This part carries a servo motor on its machine and holds the shaft's fixed bearing. Stations are measured rearwards from the flange face.
- Machine: flange 142 mm square, pilot 130 x 3.5 mm, four 11 mm holes on a 165 mm circle at 45 degrees. M10 screws enter from behind and need 35 mm.
- Shaft seal 28 x 35 x 5 mm, from 1 to 6 mm.
- Bearing 30 x 62 x 16 mm, from 12 to 28 mm, held from behind by a plate with four M5 screws on a 78 mm circle.
- Aluminium housing from 61 mm: bore 128 mm, four M6 threads on a 153 mm circle at 45 degrees. This joint is sealed by a 2 mm O-ring.
- The winding, 114 mm across, reaches forward to 53.7 mm.

The bearing sees 724 N running and 4.8 kN at rest; motor torque peaks at 30 Nm. Expect coolant outside and about 100 °C. We need 2,000 a year.

The bearing fit decides the material. At 100 °C an aluminium seat of 62 mm would open 0.057 mm round a steel ring, while cast iron grows with it. The shape, a flange, a hollow neck and a collar, suits sand casting with cores.

The neck is 132 mm across. With its root fillet it reaches a radius of 68.5 mm, so a 20 mm washer at 82.5 mm clears it by 4 mm. The collar starts at 52 mm, which leaves 42 mm behind the flange less the bolt heads. Four outer ribs, 6 mm wide, end flush with the flange's sides.

Inside, the bearing hub is 90 mm across, joined to the neck by four ribs. It ends at 27.8 mm, so the ring stands 0.2 mm proud and the plate clamps it. Hub and neck have 2 degrees of draft for the core. The hub is 14 mm thick against 6.5 to 8 mm in the neck, so it must be fed directly. A 6 mm spigot of 127.94 mm carries the O-ring groove.

The model, in CadQuery:

```python
"""Front shield."""

from math import cos, hypot, radians, sin, tan
import cadquery as cq

FRAME, CORNER_D = 142, 168
COLLAR_X = 52
HOUSING_X = 61
TIE_PCD = 153
TIE_HOLE = 6.6
LEAD_IN, DIE_DRAFT = 0.5, 2
FLANGE_T, FLANGE_R, MOUNT_PCD, MOUNT_HOLE = 10, 10, 165, 11
PILOT_D, PILOT_H, RECESS_D = 130, 3.5, 80
RECESS_X = 1
NECK_D, NECK_FILLET, RIB_W = 132, 2.5, 6
NECK_BORE = 120
HUB_D = 90
RELIEF_D = 54
RELIEF_X = 9
INNER_RIB_END = 24
SEAL_D = 35
SEAT_D = 128
SPIGOT_L = 6
SPIGOT_PLAY = 0.06
GROOVE_DEPTH = 1.6
GROOVE_W = 2.6
GROOVE_FROM = 1.6
FRONT_BEARING = (30, 62, 16, 40.4)
FRONT_BEARING_X = 12
FRONT_BEARING_END = FRONT_BEARING_X + FRONT_BEARING[2]
RETAINER_PCD = 78
RETAINER_NIP = 0.2  # the outer ring stands so far out of its hub, so that the retainer clamps it without end play
HUB_END = FRONT_BEARING_END - RETAINER_NIP
M5_BLIND = (5, 4.2, 10, 12.5)


def polar(r, angle):
    return r * cos(radians(angle)), r * sin(radians(angle))


def slope(angle):
    return tan(radians(angle))


RETAINER_SCREWS = [polar(RETAINER_PCD / 2, a) for a in range(0, 360, 90)]
TIES = [polar(TIE_PCD / 2, a) for a in range(45, 360, 90)]
MOUNTS = [polar(MOUNT_PCD / 2, a) for a in range(45, 360, 90)]


def half_section(points, rounds=(), radius=0):
    """A profile to revolve about z, from (diameter, z) points; those numbered in rounds get the radius."""
    corners = [(d / 2, z) for d, z in points]
    section = cq.Sketch().polygon([*corners, corners[0]])
    for k in rounds:
        section = section.vertices(cq.selectors.NearestToPointSelector((*corners[k], 0))).fillet(radius).reset()
    return cq.Workplane("XZ").placeSketch(section)


def frame_outline(z, flats=FRAME, across=CORNER_D):
    """Four flats and four turned corners."""
    outline = cq.Sketch().circle(across / 2).rect(flats, flats, mode="i")
    return cq.Workplane("XY", origin=(0, 0, z)).placeSketch(outline)


def spigot(seat, root, way):
    """(diameter, z) points of a spigot with its O-ring groove and lead-in, from the root to the tip."""
    d, groove = seat - SPIGOT_PLAY, seat - 2 * GROOVE_DEPTH
    steps = [(d, 0), (d, GROOVE_FROM), (groove, GROOVE_FROM), (groove, GROOVE_FROM + GROOVE_W), (d, GROOVE_FROM + GROOVE_W),
             (d, SPIGOT_L - LEAD_IN), (d - 2 * LEAD_IN, SPIGOT_L)]
    return [(dia, root + way * z) for dia, z in steps]


def blind_thread(thread, drill, thread_l, drill_l):
    """What a drill and a tap take out below z = 0."""
    return half_section([(0, 0), (thread, 0), (thread, -thread_l), (drill, -thread_l), (drill, -drill_l),
                         (0, -drill_l - drill / 2 * slope(20))]).revolve()


def front_shield_neck():
    """The neck with its four ribs, blended into flange and collar."""
    foot = NECK_D + 3 * NECK_FILLET
    length = COLLAR_X - FLANGE_T
    base = cq.Workplane("XY", origin=(0, 0, FLANGE_T))
    neck = (
        base.circle(NECK_D / 2).extrude(length)
        .union(base.rect(FRAME, RIB_W).extrude(length))
        .union(base.rect(RIB_W, FRAME).extrude(length))
        .edges("|Z")
        .filter(lambda e: abs(hypot(e.Center().x, e.Center().y) - NECK_D / 2) < 0.01)
        .fillet(NECK_FILLET)
    )
    blend = half_section([(0, 1), (foot, 1), (foot, FLANGE_T), (NECK_D, FLANGE_T), (NECK_D, COLLAR_X), (foot, COLLAR_X),
                          (foot, COLLAR_X + 1), (0, COLLAR_X + 1)], (3, 4), NECK_FILLET).revolve()
    return neck.union(blend)


def front_shield_room():
    """The room in the neck, round the bearing hub and its four ribs."""
    end = HOUSING_X + SPIGOT_L
    hub_root = HUB_D + 2 * (HUB_END - FLANGE_T) * slope(DIE_DRAFT)
    neck_root = NECK_BORE - 2 * (end - FLANGE_T) * slope(DIE_DRAFT)
    room = half_section([(0, HUB_END), (HUB_D, HUB_END), (hub_root, FLANGE_T), (neck_root, FLANGE_T), (NECK_BORE, end), (0, end)],
                        (2, 3), 4).revolve()
    ribs = (
        cq.Workplane("XY", origin=(0, 0, FLANGE_T))
        .polarArray((HUB_D + NECK_BORE) / 4, 0, 360, 4)
        .rect((NECK_BORE - HUB_D) / 2 + RIB_W, RIB_W + 1)
        .extrude(INNER_RIB_END - FLANGE_T, taper=DIE_DRAFT)
    )
    return (
        room.cut(ribs)
        .edges()
        .filter(lambda e: e.Center().z < INNER_RIB_END - 1 and min(abs(e.Center().x), abs(e.Center().y)) < RIB_W
                and e.geomType() != "CIRCLE")
        .fillet(2)
    )


bearing_d = FRONT_BEARING[1]

# flange and pilot
shield = cq.Workplane("XY").rect(FRAME, FRAME).extrude(FLANGE_T).edges("|Z").fillet(FLANGE_R)
shield = shield.union(
    half_section([(0, 0), (0, -PILOT_H), (PILOT_D - 2 * LEAD_IN, -PILOT_H), (PILOT_D, LEAD_IN - PILOT_H), (PILOT_D, 0)]).revolve()
)

# neck, collar and spigot
shield = (
    shield.union(front_shield_neck())
    .union(frame_outline(COLLAR_X).extrude(HOUSING_X - COLLAR_X))
    .union(half_section([(0, HOUSING_X), *spigot(SEAT_D, HOUSING_X, 1), (0, HOUSING_X + SPIGOT_L)]).revolve())
    .cut(front_shield_room())
)

# recess; seal bore, bearing seat and the retainer's screw holes
shield = shield.cut(
    half_section([(0, -PILOT_H), (RECESS_D + 2, -PILOT_H), (RECESS_D - 2, RECESS_X), (SEAL_D + 2 * LEAD_IN, RECESS_X),
                  (SEAL_D, RECESS_X + LEAD_IN), (SEAL_D, RELIEF_X), (RELIEF_D, RELIEF_X), (RELIEF_D, FRONT_BEARING_X),
                  (bearing_d, FRONT_BEARING_X), (bearing_d, HUB_END - 1), (bearing_d + 2, HUB_END), (0, HUB_END)]).revolve()
)
cutter = blind_thread(*M5_BLIND)
for x, y in RETAINER_SCREWS:
    shield = shield.cut(cutter.translate((x, y, HUB_END)))
shield = shield.cut(cq.Workplane("XY").pushPoints(MOUNTS).circle(MOUNT_HOLE / 2).extrude(FLANGE_T))
shield = shield.cut(
    cq.Workplane("XY", origin=(0, 0, COLLAR_X)).pushPoints(TIES).circle(TIE_HOLE / 2).extrude(HOUSING_X - COLLAR_X)
)

result = shield
```
